Design the planet for a small two-stage gearmotor that uses the same gear in both stages, six in each motor and two motors in a car, so 1.2 million a year. It turns on a 2.2 mm PA6 pin 5.25 mm from the centre line, between a 9-tooth sun and a 33-tooth ring of PA6, both of module 0.5 at 25 degrees, in 3.3 mm between the carrier's face and the next plate; in the output stage, stall puts 7.6 N on each pin, and in the motor stage the planet spins at about 3,200 rpm on its pin, in grease. An assembler drops it in carrier side first.

The ring and the sun leave room for (33 - 9) / 2 = 12 teeth. Short teeth, with an addendum of 0.85 modules, give a tip diameter of 6.85 mm.

Acetal runs smoothly on the PA6 pin and teeth. The bore is 2.3 mm, 0.1 mm over the pin.

The gear is 3 mm thick, but its teeth take only 2.5 mm of that. On the carrier side a 3.8 mm hub stands 0.5 mm proud. It is the face that rubs, and it keeps the stub of the gate, at the foot of a tooth, off the carrier. The teeth are bevelled 0.3 mm at the same end, which enters the ring first.

Sun and ring each push with half the pin's load, 3.8 N. Over 2.5 mm of face that is about 12 MPa, well within acetal.

At this volume a simple mould matters: it is injection moulded with the teeth along the pull, and there are no slides.

CAD program (CadQuery, mm):

```python
"""Planet."""

import math
import cadquery as cq

CLOSE_PLAY = 0.1
GAP = 0.1
MODULE = 0.5
PLANET_TEETH = 12
SMALL_ADDENDUM, SMALL_DEDENDUM = 0.85, 1.1  # in modules
GATE_SINK = 0.5  # keeps a gate's stub clear of a face that runs or seats
PLANET_T = 3
PLANET_PIN = 2.2
SIDES = (-1, 1)


def polar(r, degrees):
    return (r * math.cos(math.radians(degrees)), r * math.sin(math.radians(degrees)))


def lead_in(d, end, way, depth):
    """The ring that bevels the rim of a gear of this diameter, at its end that looks along way (1 or -1) in z."""
    return (
        cq.Workplane("XZ")
        .polyline([(d / 2 - depth, end), (d / 2 + GAP, end), (d / 2 + GAP, end - way * (depth + GAP))])
        .close()
        .revolve(360, (0, 0), (0, 1))
    )


def toothed(plane, teeth, flank):
    """A gear's outline, one tooth on +x. flank: (radius, half angle) at the root, then at three points of the involute."""
    outline = plane
    for k in range(teeth):
        mid = 360 * k / teeth
        up, down = ([polar(r, mid + way * a) for r, a in flank] for way in SIDES)
        outline = outline.lineTo(*up[0]) if k else outline.moveTo(*up[0])
        outline = (
            outline.lineTo(*up[1])
            .threePointArc(up[2], up[3])
            .lineTo(*down[3])
            .threePointArc(down[2], down[1])
            .lineTo(*down[0])
        )
    return outline.close()


def spur(plane, module, teeth, pressure, addendum, dedendum, thinning):
    pitch = module * teeth / 2
    base, root, tip = pitch * math.cos(math.radians(pressure)), pitch - dedendum * module, pitch + addendum * module

    def involute(r):
        roll = math.acos(min(base / r, 1))
        return math.tan(roll) - roll

    def half(r):
        return math.degrees(math.pi / 2 / teeth - thinning / 2 / pitch + involute(pitch) - involute(r))

    return toothed(plane, teeth, [(r, half(r)) for r in (root, base, (base + tip) / 2, tip)])


def small_tip(teeth):
    return MODULE * (teeth + 2 * SMALL_ADDENDUM)


gear = spur(
    cq.Workplane("XY").workplane(offset=GATE_SINK),
    MODULE, PLANET_TEETH, 25, SMALL_ADDENDUM, SMALL_DEDENDUM, 0.05,
).extrude(PLANET_T - GATE_SINK)
hub = cq.Workplane("XY").circle((PLANET_PIN + 1.6) / 2).extrude(GATE_SINK)
bore = cq.Workplane("XY").circle((PLANET_PIN + CLOSE_PLAY) / 2).extrude(PLANET_T)

result = (
    gear.cut(lead_in(small_tip(PLANET_TEETH), GATE_SINK, -1, 0.3))
    .union(hub)
    .cut(bore)
)
```
